This plate carries the maker's name and serial number on the front of an outdoor wheelchair, where a dealer reads it when ordering spares. It lies flat on a painted steel panel.

Take the midpoint between its two fixing points as datum. The panel has M3 threads 19 mm to the left and right of it, for button-head screws with 5.7 mm heads. Below, the open cap of the charging inlet reaches up to 15 mm under the datum. Above, the panel ends 27 mm over it. There is no load beyond cleaning, but rain, mud and grit reach the plate for years, and trouser legs brush past, so no sharp corners. 150 a year.

Rain and grit would wear through paint or a printed label, so I use bare 5052 aluminium, which resists weather without a coating and takes an engraved number. At 1.5 mm thick it lies flat under two screws.

It measures 50 x 19. The length puts each hole 6 from the end, enough to carry the whole screw head, and leaves about 32 between the heads for text. The height keeps it 5.5 above the inlet's open cap. The holes are 3.4, the normal clearance for M3, so small errors in the panel don't matter. Corners have a 2 mm radius, and the laser-cut blank is tumbled to take the burr off the edges that clothes touch.

The model, in CadQuery:

```python
"""Name plate."""

import cadquery as cq

SIDES = (-1, 1)  # right, left
CLEAR = {3: 3.4, 4: 4.5, 5: 5.5, 6: 6.6, 8: 9, 10: 11, 12: 12.2}  # clearance holes by thread
NAME_RIVET_Y = 19
LID_T = 1.5

result = (
    cq.Workplane("YZ")
    .rect(50, 19)
    .extrude(LID_T)
    .edges("|X")
    .fillet(2)
    .pushPoints([(s * NAME_RIVET_Y, 0) for s in SIDES])
    .circle(CLEAR[3] / 2)
    .cutThruAll()
)
```
